A mower's tipping hopper is held down by a hand-worked latch that swings on a 12 mm shoulder bolt under the hopper's frame; all positions are in mm forwards and up from that bolt. It must catch a fixed 16 mm cross bar at (0, −90) by itself when the hopper comes down, and hold about 525 N if someone lifts the hopper while it is locked. An M8 bolt carries the hand grip at (−220, 275), a tension spring runs to a fixed 12 mm pin at (38, −36), and the frame's flat underside lies at 25, from 10 to 55 ahead; 1,500 are needed a year, for mud and rain.

The bar lies plumb under the pivot, so I give the hook a level face, 2 mm below the bar. A pull then passes through the pivot and can't turn the latch open, however weak the spring.

It is one flat piece of 6 mm S355, laser-cut and powder-coated, with every function in its outline. The shank is 26 mm wide and its middle runs 27 mm behind the bar, so 525 N bends it with 14 Nm. At the spring pin's hole that comes to about 27 MPa.

Below the hook a slope meets the bar first and pushes the latch back as the hopper comes down. A tail rests against the frame's underside when the latch is shut. A spur meets the fixed spring pin after 14° of opening, where the hook's nose is nearly 5 mm clear of the bar. So it needs no extra stops.

A long arm reaches up and back to the grip.

The part in FreeCAD (millimetres):

```python
"""Tub latch. Its hook hangs plumb under the pivot, so no pull opens it. The tail stops it on the hopper's frame when shut, the spur on the fixed spring pin when open."""

import FreeCAD as App
import Part
from FreeCAD import Vector
from math import asin, atan2, cos, degrees, hypot, radians, sin, tan


def polar(r, angle):
    return r * cos(radians(angle)), r * sin(radians(angle))


LUG = 6
M8_HOLE = 9
SMALL_PIN, SMALL_HOLE, SMALL_SEAT = (12, 8), 12.4, 8.4
ANGLE = (50, 50, 5)
TUB_Z = 690
REST_X = 1170
REST_Z = TUB_Z - ANGLE[2]
CATCH_Z = 570
CATCH_D = 16
LATCH = (REST_X, 660)
LATCH_GRIP = (-220, 275)
LATCH_PINS = [(38, -36), (-27, -40)]
LATCH_SWING = 14


def outline(points, r):
    """A polygon with corners of radius r; a third number is a corner's own radius."""
    corners = [Vector(p[0], 0, p[1]) for p in points]
    arcs = []
    for i, corner in enumerate(corners):
        radius = (*points[i], r)[2]
        back = corners[i - 1] - corner
        ahead = corners[(i + 1) % len(corners)] - corner
        back.normalize()
        ahead.normalize()
        half = back.getAngle(ahead) / 2
        inward = back + ahead
        inward.normalize()
        length = radius / tan(half)
        arcs.append((
            corner + back * length,
            corner + inward * (radius / sin(half) - radius),
            corner + ahead * length,
        ))
    edges = []
    for i, (start, middle, end) in enumerate(arcs):
        edges.append(Part.Arc(start, middle, end).toShape())
        edges.append(Part.LineSegment(end, arcs[(i + 1) % len(arcs)][0]).toShape())
    return Part.Wire(edges)


def hole(center, d):
    return Part.makeCylinder(d / 2, LUG, Vector(center[0], 0, center[1]), Vector(0, 1, 0))


hook, tail = CATCH_Z - CATCH_D / 2 - 2 - LATCH[1], REST_Z - LATCH[1]
spur = degrees(atan2(*LATCH_PINS[0][::-1]) + asin(SMALL_PIN[0] / 2 / hypot(*LATCH_PINS[0]))) + LATCH_SWING

profile = outline(
    [(36, tail, 2), (20, tail, 2), (10, 15), (-105, 15, 30), (-208, 298, 12), (-242, 285, 12), (-128, -17, 45), (-40, -17, 10),
     (-40, hook - 45), (-20, hook - 45), (12, hook - 5, 2), (12, hook, 1), (-14, hook, 3), (-14, -18), (12, -16, 10),
     polar(36, spur), (*polar(56, spur), 2), (48, -4)],  # hook, lead-in and stops
    4,
)

result = Part.Face(profile).extrude(Vector(0, LUG, 0))
result = result.cut([
    hole((0, 0), SMALL_HOLE),
    hole(LATCH_GRIP, M8_HOLE),
    hole(LATCH_PINS[1], SMALL_SEAT),
])
Part.show(result)
```
